- Job: the single side frame of a hand-held tape dispenser. It carries the roll, the head and the handle.
- Datum: middle of the handle's platform, x to the rear, y up, mm.
- Handle: flat face 65 x 16 on the datum; 4.2 screws at (-13, 3), (6.5, 3), (26, 3); locating stem 3.6 across at (16, -5).
- Roll spindle: at (37, 87), with a hexagonal tail 6.5 across flats, riveted over behind on bare metal. A brake washer 30 across rubs on the inner face round it.
- Head: two 8 mm rods ending on the inner face at (-64.5, 22) and (-55, 61.5), each with an M4 screw; a tab 10.6 x 3.2 at (-70.5, 49).
- The roller on the lower rod, 40 across, must stand proud of the front edge. Blade tips at (-91.5, 50.6) must not.
- Load: 60 N sideways at the spindle, away from the handle.
- Indoors, sometimes damp. Keep it light; 100,000 a year.

The sideways push governs. It acts 84 mm above the handle screws, where about 73 mm of plate is left between the holes. At 1.5 mm thick the average stress is 60 × 84 / (73 × 1.5² / 6) = 184 MPa. Mild drawing steel could bend, and thicker plate is heavier, so it is S355, blanked from coil and powder coated.

Two nested panels step outward by 1 mm each, with sloped walls, to stiffen the area between head, handle and roll. They stop short of the spindle, so the brake washer has a flat seat.

Holes leave room for the coating: 4.8 for the handle screws, 4.1 for the stem, 4.5 for M4, and an 11 x 3.6 slot. The spindle's 6.7 hexagon is masked, so the tail swells against bare steel and cannot turn.

The front edge runs 17.7 mm from the roller's axis, so rubber leads by about 2 mm. Its upper corner, rounded to 6, passes about 0.6 mm outside the blade tips.

The model, in CadQuery:

```python
"""Main plate."""

from math import cos, radians
import cadquery as cq

ROLLER_AT, SHROUD_AT, HUB_AT = (-64.5, 22), (-55, 61.5), (37, 87)
PLATE_T, SCREW_HOLE = 1.5, 4.5
HANDLE_HOLE, LOCATOR_HOLE = 4.8, 4.1  # with room for the powder coat
TAIL_HOLE = 6.7  # the spindle's seat is masked, so it is riveted on bare steel
SLOT_AT, SLOT_L, SLOT_H, SLOT_R = (-70.5, 49), 11, 3.6, 0.75
NOSE = [(-93.5, 54.5, 6), (-77.5, 4.5, 17)]
MAIN = [*NOSE, (-54.5, 3.5, 5), (-41, -10, 8), (30.5, -10, 8), (66, 133, 22)]
PANELS = [[(-46, 10, 6), (29.5, 10, 5), (43.5, 68, 5), (18, 68, 17), (18, 100.5, 6), (-31.5, 76, 15), (-46, 59, 15)],
          [(-50, 27.5, 10), (20.5, 27.5, 22), (28, 59, 8), (0, 80, 12)]]  # their tops leave a flat seat for the friction washer
STEP, STEP_W, EMBOSS_R = 1, 2.5, 3
HANDLE_SCREWS = ((-13, 3), (6.5, 3), (26, 3))
LOCATOR_AT = (16, -5)


def outline(corners):
    """A wire with rounded corners."""
    points = [cq.Vector(x, y, 0) for x, y, r in corners]
    face = cq.Face.makeFromWires(cq.Wire.makePolygon(points, close=True))
    for point, (x, y, r) in zip(points, corners):
        corner = min(face.Vertices(), key=lambda v: (v.Center() - point).Length)
        face = face.fillet2D(r, [corner])
    return face.outerWire()


def relief(panels, height):
    """A die block with its face on z = 0, stepped down at each panel."""
    block = cq.Workplane("XY").box(320, 320, 20).translate((0, 0, -10))
    for k, panel in enumerate(panels):
        foot = outline(panel).offset2D(STEP_W / 2)[0]
        floor = foot.offset2D(-STEP_W, "intersection")[0]
        step = cq.Solid.makeLoft(
            [
                foot.translate(cq.Vector(0, 0, -k * height)),
                floor.translate(cq.Vector(0, 0, -(k + 1) * height)),
            ],
            True,
        )
        block = block.cut(cq.Workplane(obj=step))
    return (
        block.edges()
        .filter(lambda e: e.BoundingBox().zlen < 0.01 and max(abs(e.Center().x), abs(e.Center().y)) < 150)
        .fillet(EMBOSS_R)
    )


CHEEK_HOLES = [(ROLLER_AT, SCREW_HOLE), (SHROUD_AT, SCREW_HOLE)]
MAIN_HOLES = [*CHEEK_HOLES, (LOCATOR_AT, LOCATOR_HOLE), *((at, HANDLE_HOLE) for at in HANDLE_SCREWS)]
form = relief(PANELS, STEP)

plate = (
    cq.Workplane("XY")
    .add(outline(MAIN))
    .toPending()
    .extrude(5, both=True)
    .intersect(form)
    .cut(form.translate((0, 0, -PLATE_T)))
)

slot = (
    cq.Workplane("XY")
    .center(*SLOT_AT)
    .rect(SLOT_L, SLOT_H)
    .extrude(5, both=True)
    .edges("|Z")
    .fillet(SLOT_R)
)
tail = (
    cq.Workplane("XY")
    .center(*HUB_AT)
    .polygon(6, TAIL_HOLE / cos(radians(30)))
    .extrude(5, both=True)
)
plate = plate.cut(slot).cut(tail)

for at, d in MAIN_HOLES:
    plate = plate.cut(cq.Workplane("XY").center(*at).circle(d / 2).extrude(5, both=True))

result = plate
```
